Datum: x runs from the wire end towards the plug, z up from the foot's underside.
- Job: insulating body of a rail-mounted surge arrester, closed later by a cover on one broad side.
- Rail: TH35-7.5, 35 mm wide with 1 mm lips. The shell hooks one lip; a sprung steel latch, sliding 2.8 mm along x under the wire end, takes the other.
- Two wire clamps, 12 × 14 mm in plan, on vertical screws at x 12.5 and 32.5. Their 2 mm bars lie at z 20.6 and 54.1. Wires enter along x.
- A plug, 45 mm high and 17.5 mm wide, slides in along x, centred on z 36, and seats at x 59.5. Bumps on it, 0.7 mm high, click in 14 mm ahead of that seat.
- A signal board, 13.7 × 14.2 × 1.6 mm, lies at z 64.3.
- Behind the wall that the plug seats on, a coding insert, 10 × 14.2 × 6.6 mm with one corner cut, is centred on z 36. Above it a sprung plunger, 5.4 × 6.5 × 6.5 mm with its cam, stands on z 51 and slides 3.4 mm along x. The plug's 1 mm blades pass through the wall at z 26 and 46, its key at z 36 and its signal rod at z 52.3.
- Width at most 18 mm; up to 100 V between poles; -40 to 80 °C; must not feed a flame.
- 40,000 a year.

Pockets, slots and a socket in one insulating body, 40,000 times a year, mean an injection moulding. Flame-retardant PBT with 30 % glass stays stiff in the heat.

One broad side is open, so a single core forms the inner rooms and most parts drop in from there. The broad wall opposite is 1.5 mm and most ribs are 1.2 mm, with 0.5° draft. Two slides form the socket and the latch's guide.

The clamps sit in steps with tops at 43.6 and 77.1 mm, so the upper wire passes over the lower clamp. A rib at z 36 separates the poles.

The rail recess is 35.4 mm. The fixed hook reaches 2.4 mm under the lip, in a slot that narrows from 1.4 to 1.1 mm to take up play on a 1 mm lip.

Two arms, 45.2 mm apart, guide the plug. Their tips are chamfered to gather it, and each has a notch for its bump. Lips along the plug's four edges keep it from moving sideways.

CAD program (build123d, mm):

```python
"""Base shell."""

from math import radians, tan
from build123d import *

WIDTH, HEIGHT, LENGTH = 17.5, 77.1, 89.2
WALL, RIB, DRAFT, PLAY = 1.5, 1.2, 0.5, 0.15
SLOT_PLAY = 0.3                                       # at the shell's open face; the draft leaves PLAY at its far wall
HALF = WIDTH / 2
INNER = HALF - WALL
SEAT_Z, SEAM_X, SEAM_Z, ROOF_Z = 6.4, 58.2, 7.5, 75
FLOOR = (57.4, 59.5)                                  # wall behind the plug
PLUG_Z = 36
PLUG_H = 45
ARM_TOP, ARM_END, ARM_STEP, ARM_RIB = 65.6, 84.2, 63.3, 67.3
LIP_END, REBATE_Y, REBATE_Z = 78, 7.2, 20.4
LEAD_IN = 30                                          # chamfers on arms, lips and cap that gather the plug
PITS = [(52.9, 62.5), (39.1, 45.7), (39.1, 26.8), (22.2, 10.8)]
PEG_HOLE = 2
SOLE_Z = 8.4
RAIL = (30.3, 65.7)
RAIL_SLOT, RAIL_THROAT, RAIL_REACH, RAIL_LEAD, FOOT_END = 1.3, 1.1, 2.4, 0.5, 72.7
LATCH_T = 0.8
LATCH_STROKE = 2.8
LATCH_X = (6.1, 29.5)
LATCH_LIP_Y = 5.6
TAB_X = 9
HOOK_Z = SEAT_Z - RAIL_SLOT
GUIDE_X, GUIDE_Z = (TAB_X, LATCH_X[1] - LATCH_T - LATCH_STROKE), (1.3, 5.2)
STEP_Z = 43.6
TERMINALS = [(12.5, STEP_Z), (32.5, HEIGHT)]
TIER = [(-10, -12.8), (-9, -11.4), (-9, -5.4), (-12.5, -2.7), (-12.5, -2), (-11.7, -1.3), (-10.9, -1.9), (-11.3, -2.4),
        (-10.8, -3.1), (-8.9, -1.7), (-7.1, -1.7), (-7.1, -1.2), (-6, -1.2), (-4.9, 0)]   # end face and marker groove
ACCESS_D = 7
TERMINAL_PEG = (7, -4.7)
HOOD_X = (TIER[-1][0], 4.5)                           # the cover forms the near half of the roof round the screw hole
HEAD_D = 9.5
HEAD_H = 3.4
ROOF_T = 2.2                                          # keeps a fingertip off the live screw head
LUG_GAP = 2
SADDLE_T = 1.6
BAR_T = 2
CAGE_T = 2
CAGE_L = 12
CAGE_W = 14
CAGE_OPEN = 8.4
CAGE_LAP = 0.05
GUARD_T = 1.4
GUARD_FOOT = 1
GUARD_W = 8
SADDLE_Z = -ROOF_T - 0.1 - HEAD_H - LUG_GAP
CAGE_STROKE = CAGE_OPEN - 0.1
CAGE_H = CAGE_OPEN + BAR_T + 0.2
CAGE_Z = SADDLE_Z - SADDLE_T - 0.15 - CAGE_STROKE - CAGE_H - 3 * CAGE_T - CAGE_LAP
BAR_Z = CAGE_Z + CAGE_T + CAGE_OPEN + BAR_T / 2
POCKET_X, POCKET_Z = CAGE_L / 2 + SLOT_PLAY, CAGE_Z - GUARD_FOOT - 0.1
GUARD_X = (-POCKET_X, GUARD_T - CAGE_L / 2 + SLOT_PLAY)   # its slot in the pocket's floor
MOUTH = [(-10.2, CAGE_Z + CAGE_T - 0.6), (-POCKET_X, CAGE_Z + CAGE_T), (-POCKET_X, BAR_Z - BAR_T / 2 + 0.1), (-10.2, BAR_Z + 0.5)]
LUG_SLOT = (SADDLE_Z - SLOT_PLAY, TIER[2][1] - 0.05)
PEGS = [(x + TERMINAL_PEG[0], z + TERMINAL_PEG[1]) for x, z in TERMINALS] + [(50.3, 16.5), (40.7, 45.7), *PITS[2:], (4.4, 8.9)]
BLADE_Z = 10
BLADE_T = 1
BLADE_Y = (-2, 5.5)
LEG_X, LEG_END = 44.2, 3.6
KEY_Y = (0, 4)
KEY_H = 2.4
INSERT_L, INSERT_CORNER = 10, 2
BOARD_X = (43.5, 57.2)
BOARD_T = 1.6
BOARD_Z = 64.3
HEADER = (9.2, 12.8, 7.25)
SWITCH = (5.8, 12.8, 6.5)
SWITCH_X = 53.6
BUTTON_OUT = 0.3
PLUNGER_W = 6.5
PLUNGER_H = 5
PLUNGER_Z = 51
SIGNAL_X = 47.4                                       # wall behind the plunger
BUTTON_Z = BOARD_Z - SWITCH[2] - BUTTON_OUT
SNAP_X = (10, 13)
DETENT_X = 14.1
DETENT_SEAT = (SNAP_X[1] - 0.5, DETENT_X + 1)
ROD_Y = -3.8
ROD_Z = 16.3
ROD_D = 2.2
LATCH_SPRING = (0.6, 3.6, 19, 23.5, LATCH_X[1] - LATCH_T - GUIDE_X[0] - WALL)
PLUNGER_SPRING_Z = PLUNGER_Z + PLUNGER_H / 2


def side(y):
    """Sketch plane in x and z; a positive amount extrudes toward -y."""
    return Plane.XZ.offset(-y)


def rect(u0, u1, v0, v1, mode=Mode.ADD):
    return Polygon((u0, v0), (u1, v0), (u1, v1), (u0, v1), mode=mode) if (u1 - u0) * (v1 - v0) > 0 else rect(u1, u0, v0, v1, mode)


def block(x, y, z, mode=Mode.ADD):
    with Locations((sum(x) / 2, sum(y) / 2, sum(z) / 2)):
        return Box(abs(x[1] - x[0]), abs(y[1] - y[0]), abs(z[1] - z[0]), mode=mode)


def extrude_drafted(part, amount, angle=DRAFT, both=False, mode=Mode.ADD):
    """Extrudes the part's pending sketch with draft: it narrows away from the sketch."""
    plane = part.pending_face_planes[0]
    neutral = Plane(plane.origin, z_dir=plane.z_dir * amount)
    solids = [prism.draft(prism.faces().sort_by(Axis(neutral.origin, neutral.z_dir))[1:-1], neutral, angle)
              for prism in extrude(amount=amount, mode=Mode.PRIVATE).solids()]
    add(solids + [solid.mirror(neutral) for solid in solids if both], mode=mode)


def both(size):
    return -size, size


def lead_in(x, v, way, depth):
    """What a chamfer takes off the corner (x, v) of a piece that lies toward way = (+-1, +-1) of it."""
    run = depth / tan(radians(LEAD_IN))
    corners = [(-1, -1), (run + 1 / tan(radians(LEAD_IN)), -1), (0, depth), (-1, depth)]
    return Polygon(*[(x + way[0] * a, v + way[1] * b) for a, b in corners[::way[0] * way[1]]])


def base_outline():
    tiers = [[(x + dx, z + dz) for dx, dz in TIER] for x, z in TERMINALS]
    with BuildSketch() as outline:
        Polygon((tiers[0][0][0], SEAT_Z), *tiers[0], (tiers[1][0][0], STEP_Z), *tiers[1], (44.6, HEIGHT), (46.4, ROOF_Z), (FLOOR[0], ROOF_Z),
                (SEAM_X, ARM_TOP), (ARM_END, ARM_TOP), (ARM_END, ARM_STEP), (LENGTH, ARM_STEP), (LENGTH, PLUG_Z), (ARM_END, PLUG_Z),
                (ARM_END, SEAT_Z), (FOOT_END, SEAT_Z), (FOOT_END, 0), (RAIL[1] - RAIL_REACH, 0), (RAIL[1] - RAIL_REACH, HOOK_Z - 0.1 - RAIL_LEAD),
                (RAIL[1] - RAIL_REACH + RAIL_LEAD, HOOK_Z - 0.1), (RAIL[1], SEAT_Z - RAIL_THROAT), (RAIL[1], SEAT_Z))
        fillet(outline.vertices().sort_by_distance((ARM_END, SEAT_Z))[0], 3)
        fillet(outline.vertices().group_by(Axis.Y)[0], 0.6)
    return outline.sketch


def shell_rim():
    """Where the shell, not the cover, forms the near face."""
    with BuildSketch() as rim:
        Polygon((-1, -1), (LENGTH + 1, -1), (LENGTH + 1, ARM_TOP + 1), (SEAM_X, ARM_TOP + 1), (SEAM_X, SEAM_Z), (-1, SEAM_Z))
        with Locations(*TERMINALS):
            Polygon((-13, -5.4), (-9, -5.4), (-9, -2.9), (-6, -2.9), (-4.9, -1.8), (-4.9, 1), (-13, 1))
        rect(TERMINALS[0][0] + HOOD_X[1], 23.3, STEP_Z - 1.3, STEP_Z + 0.3)
    return rim.sketch


def shell_rooms():
    """Rooms between the walls and ribs of the shell."""
    wall_x = [x + POCKET_X + RIB for x, _ in TERMINALS]
    tray, slot = HEIGHT + POCKET_Z - RIB, BAR_T / 2 + SLOT_PLAY
    leg, shelf = (LEG_X - slot, LEG_X + slot), PLUNGER_Z - PLAY
    bar_z = [z + BAR_Z for _, z in TERMINALS]
    board_x, board_z = BOARD_X[0] - 0.4, (BOARD_Z - 0.4, BOARD_Z + BOARD_T + PLAY)
    with BuildSketch() as rooms:
        Polygon((wall_x[0], SOLE_Z), (FLOOR[0], SOLE_Z), (FLOOR[0], ARM_TOP + 0.1), (SEAM_X + 0.5, ARM_TOP + 0.1),
                (SEAM_X + 0.5, ROOF_Z - 1.3), (45.8, ROOF_Z - 1.3), (44, HEIGHT - RIB), (wall_x[1], HEIGHT - RIB), (wall_x[1], tray), (wall_x[0], tray))
        with Locations(*TERMINALS):   # pocket for cage and saddle, cores before it, head room, lug slot, wire mouth, slot for the bar
            rect(*both(POCKET_X), POCKET_Z, SADDLE_Z + SLOT_PLAY)
            Polygon((-8.5, -13.3), (-7.6, -12), (-7.6, LUG_SLOT[0] - RIB), (0, LUG_SLOT[0] - RIB), (0, BAR_Z + WALL), (-8.5, BAR_Z + WALL))
            rect(-7.6, 0, SADDLE_Z, -3.8)
            rect(*both(HEAD_D / 2 + SLOT_PLAY), SADDLE_Z, -ROOF_T)
            rect(TIER[2][0] - 0.2, 0, *LUG_SLOT)
            Polygon(*MOUTH)
            rect(POCKET_X, POCKET_X + RIB, BAR_Z - slot, BAR_Z + slot)
        with Locations(TERMINALS[1]):
            rect(*GUARD_X, POCKET_Z - RIB, POCKET_Z)
        box_x = FLOOR[0] - INSERT_L - 2 * SLOT_PLAY
        for rib in [(wall_x[0], box_x, PLUG_Z - RIB / 2, PLUG_Z + RIB / 2),                  # barrier between the poles
                    (leg[0] - RIB, leg[0], bar_z[0] + 3.5, bar_z[1] - 4),                    # behind the bars' legs
                    (box_x - RIB, box_x, PLUG_Z - LEG_END, PLUG_Z + LEG_END),                # box for the coding insert
                    *[(leg[1], FLOOR[0], PLUG_Z + s * LEG_END, PLUG_Z + s * (LEG_END + RIB)) for s in (-1, 1)],
                    (38.5, 38.5 + RIB, SEAT_Z, bar_z[0] - slot),                             # under and over the lower bar
                    (38.5, 38.5 + RIB, bar_z[0] + slot, PLUG_Z),
                    (PEGS[2][0] - RIB / 2, PEGS[2][0] + RIB / 2, SEAT_Z, PEGS[2][1]),
                    (SIGNAL_X - RIB, FLOOR[0], shelf - RIB, shelf),                          # walls round the signal circuit
                    (SIGNAL_X - RIB, SIGNAL_X, shelf, BUTTON_Z),
                    (wall_x[1], SIGNAL_X, BUTTON_Z - RIB, BUTTON_Z),
                    (board_x - RIB, board_x, BUTTON_Z, board_z[1]),                          # slot and ledge for the board
                    (board_x - RIB, BOARD_X[0] + 2.5, board_z[0] - RIB, board_z[0]),
                    (board_x - RIB, BOARD_X[0] + 2.5, board_z[1], board_z[1] + RIB),
                    (FLOOR[0] - 0.7, FLOOR[0], BOARD_Z - 2, board_z[0]),
                    (SWITCH_X - 2, SWITCH_X, board_z[1] + HEADER[2], ROOF_Z),                # holds the header down over the switch
                    (wall_x[1], leg[0], PEGS[3][1] - 2, PEGS[3][1] + 2),                     # bosses for the cover's studs
                    (PEGS[4][0] - 2, leg[0], PEGS[4][1] - 2, PEGS[4][1] + 2),
                    (wall_x[0], PEGS[5][0] + 2, SEAT_Z, PEGS[5][1] + 2),
                    *[(x - 0.5, x + 2, z - 2.5, z + 4) for x, z in PEGS[:2]]]:
            rect(*rib, mode=Mode.SUBTRACT)
        with Locations(PEGS[2]):
            Circle(PEG_HOLE / 2 + RIB, mode=Mode.SUBTRACT)
        short = [end for edge in rooms.edges() if edge.length < 1.5 for end in edge.vertices()]
        fillet([v for v in rooms.vertices() if wall_x[0] - 1 < v.X < box_x - 1 and v.Y < PLUG_Z and v not in short], 0.4)
    return rooms.sketch


def mouth_cheeks(s, z):
    """Funnel cheeks on the near (s = -1) or far wall, which steer the wire past the cage's side."""
    funnel = [(TIER[1][0], s * INNER), (-POCKET_X - 0.6, s * (CAGE_W / 2 - CAGE_T)), (-POCKET_X, s * (CAGE_W / 2 - CAGE_T)), (-POCKET_X, s * INNER)]
    with BuildPart() as cheeks:
        for x, step in TERMINALS:
            with BuildSketch(Plane((x, 0, step + z[0]))):
                Polygon(*funnel[::s])
            extrude(amount=z[1] - z[0])
    return cheeks.part


def socket_room(end=LENGTH):
    """The room between the arms, with a lead-in and a notch at the tip of each."""
    with BuildPart() as room:
        with BuildSketch(Plane.YZ.offset(FLOOR[1])):
            with Locations((0, PLUG_Z)):
                Rectangle(WIDTH + 4, PLUG_H + 0.2)
        extrude_drafted(room, end - FLOOR[1], angle=-DRAFT)
        with BuildSketch(Plane.YZ.offset(FLOOR[0] - PLAY)):   # funnels for blades, key and signal rod
            with Locations((0, PLUG_Z - BLADE_Z), (0, PLUG_Z + BLADE_Z)):
                Rectangle(2 * BLADE_Y[1] + 1, BLADE_T + 0.8)
            with Locations((0, PLUG_Z)):
                Rectangle(2 * KEY_Y[1] + 1, KEY_H + 1)
            with Locations((ROD_Y, PLUG_Z + ROD_Z)):
                Circle(ROD_D / 2 + 0.3)
        extrude_drafted(room, FLOOR[1] - FLOOR[0] + PLAY, angle=-15)
        block((LENGTH - 2, end), both(1), (PLUG_Z, ARM_STEP))
        block((ARM_END - 1.5, end), both(1), (PLUG_Z - PLUG_H / 2 - 1.2, PLUG_Z))
        with BuildSketch(Plane.XZ):
            for x, s in [(LENGTH, 1), (ARM_END, -1)]:
                lead_in(x, PLUG_Z + s * (PLUG_H / 2 + 0.3), (-1, s), 0.7)
                rect(x, max(end, x + 1), PLUG_Z, PLUG_Z + s * (PLUG_H / 2 + 1))
        extrude(amount=HALF + 2, both=True)
    return room.part


def guide_room():
    """The latch spring's channel, the cores beside it, and the slot for the lower wire guard."""
    with BuildPart() as room:
        with BuildSketch(Plane.XY.offset(GUIDE_Z[0])):
            rect(GUIDE_X[0] + WALL, GUIDE_X[1] + 1, *both(LATCH_SPRING[1] / 2 + 0.2))
        extrude_drafted(room, GUIDE_Z[1] - GUIDE_Z[0] - 0.2)
        for s in (-1, 1):
            for y, z in [(INNER - RIB, GUIDE_Z[1] - WALL), (LATCH_LIP_Y - RIB, SEAT_Z + 0.4)]:
                block((GUIDE_X[0] + WALL, GUIDE_X[1] - WALL), (s * 3.2, s * y), (GUIDE_Z[0], z))
        block([TERMINALS[0][0] + x for x in GUARD_X], both(GUARD_W / 2 + 0.4), (GUIDE_Z[0], STEP_Z + POCKET_Z + PLAY))
    return room.part


top = PLUG_Z + PLUG_H / 2 + 1.6
with BuildPart() as shell:
    with BuildSketch(side(-INNER)):
        add(base_outline())
    extrude_drafted(shell, -(INNER + HALF))
    with BuildSketch(side(-INNER)):
        add(base_outline())
        add(shell_rim(), mode=Mode.INTERSECT)
    extrude(amount=WALL)
    with BuildSketch(side(-INNER)):
        add(shell_rooms())
    extrude_drafted(shell, -2 * INNER, mode=Mode.SUBTRACT)
    with BuildSketch(side(-INNER)):
        with Locations(*PEGS):
            Circle(PEG_HOLE / 2)
    extrude_drafted(shell, -2 * INNER, mode=Mode.SUBTRACT)
    for z, y in [(PLUNGER_SPRING_Z, ROD_Y + PLUNGER_W / 2 + PLAY), (PLUNGER_Z + PLUNGER_H + 0.2 + RIB / 2, ROD_Y + 1.6)]:   # plunger guides
        with BuildSketch(side(INNER)):
            rect(SIGNAL_X - 0.5, FLOOR[0] + 0.5, z - RIB / 2, z + RIB / 2)
        extrude_drafted(shell, INNER - y)
    with BuildSketch(Plane.YZ.offset(FLOOR[0] + 0.5)):    # fills the coding insert's cut corner
        Polygon((INNER, PLUG_Z + LEG_END), (INNER - INSERT_CORNER, PLUG_Z + LEG_END), (INNER, PLUG_Z + LEG_END - INSERT_CORNER))
    extrude(amount=-INSERT_L - 1.5)
    add(mouth_cheeks(1, (MOUTH[0][1], MOUTH[3][1])))
    with BuildSketch(side(-INNER)):                       # notches for the cover's hoods
        with Locations(*TERMINALS):
            rect(*HOOD_X, -ROOF_T - 1, 1)
    extrude_drafted(shell, -INNER, mode=Mode.SUBTRACT)
    with Locations(*[(x, 0, z) for x, z in TERMINALS]):
        Cylinder(ACCESS_D / 2, 2 * (ROOF_T + PLAY), mode=Mode.SUBTRACT)
    add(socket_room(), mode=Mode.SUBTRACT)
    with BuildSketch(Plane.YZ.offset(FLOOR[1])):          # a guide lip along each edge of the plug
        for sy in (-1, 1):
            for sz in (-1, 1):
                rect(sy * (REBATE_Y + PLAY), sy * (HALF - 0.2), PLUG_Z + sz * (REBATE_Z + PLAY), PLUG_Z + sz * (PLUG_H / 2 + 0.7))
    extrude_drafted(shell, LIP_END - FLOOR[1])
    fillet([e for e in shell.edges().filter_by(Axis.Y) if abs(e.center().X - LIP_END) < 0.01 and abs(e.center().Z - PLUG_Z) < REBATE_Z + 1], 1)
    with BuildSketch(Plane.XY.offset(PLUG_Z)):
        for s in (-1, 1):
            lead_in(LIP_END, s * (REBATE_Y + 0.3), (-1, s), 0.4)
    extrude(amount=PLUG_H / 2 + 0.2, both=True, mode=Mode.SUBTRACT)
    # Arms and hook, cored from both sides
    with BuildSketch(mode=Mode.PRIVATE) as cores:
        for z in [(top, ARM_TOP - RIB), (SEAT_Z + RIB, 2 * PLUG_Z - top)]:
            rect(FLOOR[1] + 0.2, ARM_RIB - RIB / 2, *z)
            rect(ARM_RIB + RIB / 2, ARM_END - RIB, *z)
        fillet(cores.vertices().filter_by(lambda v: v.Y < PLUG_Z).group_by(Axis.X)[-1], 1.8)
        Polygon((RAIL[1] - 1, 1.1), (FOOT_END - 1.1, 1.1), (FOOT_END - 1.1, SEAT_Z), (RAIL[1] + 1.1, SEAT_Z), (RAIL[1] + 1.1, 4), (RAIL[1] - 1, 3.2))
    for s in (-1, 1):
        with BuildSketch(side(s * HALF)):
            add(cores.sketch)
        extrude_drafted(shell, s * (HALF - WALL / 2), mode=Mode.SUBTRACT)
        with BuildSketch(side(s * HALF)):
            rect(ARM_END - 2 * RIB, LENGTH - RIB, top, ARM_STEP - 1.1)
        extrude_drafted(shell, s * (HALF - 2.2), mode=Mode.SUBTRACT)
    with BuildPart(mode=Mode.SUBTRACT) as notches:        # notches for the plug's detents
        with BuildSketch(side(WALL / 2)):
            for s in (-1, 1):
                rect(FLOOR[1] + DETENT_SEAT[0], FLOOR[1] + DETENT_SEAT[1], PLUG_Z + s * PLUG_H / 2, PLUG_Z + s * (top - PLUG_Z + 0.5))
        extrude_drafted(notches, -HALF, angle=-DRAFT)
        add(socket_room(), mode=Mode.SUBTRACT)
    # T guide for the rail latch, with the spring's channel
    with BuildSketch(side(-INNER)):
        rect(*GUIDE_X, *GUIDE_Z)
    extrude_drafted(shell, -2 * INNER)
    with BuildSketch(side(-LATCH_LIP_Y + 0.2)):
        Polygon((GUIDE_X[0] + 0.2, GUIDE_Z[1] - 1), (GUIDE_X[1] - 1, GUIDE_Z[1] - 1), (GUIDE_X[1] + 0.5, GUIDE_Z[1]), (RAIL[0], GUIDE_Z[1]),
                (RAIL[0], SEAT_Z + 0.5), (GUIDE_X[0] + 0.2, SEAT_Z + 0.5))
    extrude_drafted(shell, -2 * (LATCH_LIP_Y - 0.2))
    add(guide_room(), mode=Mode.SUBTRACT)

result = shell.part
```
